Cover for a window in the rear frame of a fume extractor. It also carries a sound absorber of under 1 kg, which goes in with it. Datum: window centre, x toward the cabinet's right wall, z up.

- Window 154 mm wide, 188 mm high, in 2 mm sheet.
- The absorber's foot takes two M4 screws at x 42, z ±24.
- An outlet hood is fitted afterwards. Its flange, from x -95 to -80 and 254 mm tall, must lie on this cover over its full height. Three M4 screws pass through both at x -87, z 0 and ±120.
- Keep clear of screw heads, 8 mm across, at x -130, z 0 and ±91, at x -11, z ±120, and at x 103, z 0 and ±120, and of an air slot that begins at x -141.
- The bay behind is near room pressure; the air jet pushes on the absorber with about 5 N.
- Must come off with hand tools.
- 600 a year.

With almost no pressure behind it, the hatch can be a flat plate: 1.5 mm DC01, laser cut and coated, with no folds.

The main field is 208 x 216 mm. It laps the window by 14 mm above, below and on the right, and ends short of the frame's screws at z ±120. On the left it laps by 40 mm, so that it runs right under the hood's flange and beyond.

That flange is taller than the field. Two ears, 14 mm wide, carry the plate up and down to the full 254 mm, so the flange lies on one level and doesn't bridge a step.

Ten M4 screws hold the edges, 65 or 66 mm apart along top and bottom. The three on the left sit under the hood, so the hood comes off first. The holes shared with the hood are 5 mm, because their screws must line up through several sheets; the others are 4.5 mm.

The model, in build123d:

```python
"""Service hatch. The origin is the middle of the main field, at x -13 from the window's centre; y is up, and the face on the frame is z = 0.
Names that end in _Y count across from the frame's middle, at x -49 from the window's centre; COVER is the outlet hood."""

from build123d import *

LIGHT = 1.5
CLEAR = {3: 3.4, 4: 4.5, 5: 5.5, 6: 6.6}  # ISO 273 clearance holes
LOOSE = {4: 5}  # clearance holes across a weld or a bend
FRAME_W = 318
FRAME_H = 254
FRAME_LAP = 15
FRAME_EDGE = 7
REAR_OPENING = (FRAME_W - 2 * FRAME_LAP, FRAME_H - 2 * FRAME_LAP)
COVER_W = 98
COVER_Y = (COVER_W - REAR_OPENING[0]) / 2
COVER_HOLES = COVER_W + 2 * (FRAME_LAP - FRAME_EDGE)
OUTER_Y, INNER_Y, ROW_Z = COVER_Y - COVER_HOLES / 2, COVER_Y + COVER_HOLES / 2, FRAME_H / 2 - FRAME_EDGE
COVER_SCREWS = [(y, j * ROW_Z) for y in (OUTER_Y, INNER_Y) for j in (-1, 0, 1)]
HATCH_Y = 36
HATCH = (208, 216)
HATCH_SCREWS = [(y, z) for y in (-98, -33, 33, 98) for z in (-102, 102)] + [(-98, 0), (98, 0)]
FOOT_Y, FOOT_SCREWS = 91, (-24, 24)  # two screws in the hatch carry the absorber by its foot


def circles(points, d, mode=Mode.ADD):
    """A pattern of circles in the open sketch."""
    with Locations(*points):
        Circle(d / 2, mode=mode)


with BuildPart() as hatch:
    with BuildSketch() as outline:
        Rectangle(*HATCH)
        with Locations((INNER_Y - HATCH_Y, 0)):  # two ears lie under the outlet cover's flange
            Rectangle(2 * FRAME_EDGE, FRAME_H)
        fillet(outline.vertices(), 2)
        circles(HATCH_SCREWS + [(FOOT_Y - HATCH_Y, z) for z in FOOT_SCREWS], CLEAR[4], Mode.SUBTRACT)
        circles([(y - HATCH_Y, z) for y, z in COVER_SCREWS if y == INNER_Y], LOOSE[4], Mode.SUBTRACT)
    extrude(amount=-LIGHT)

result = hatch.part
```
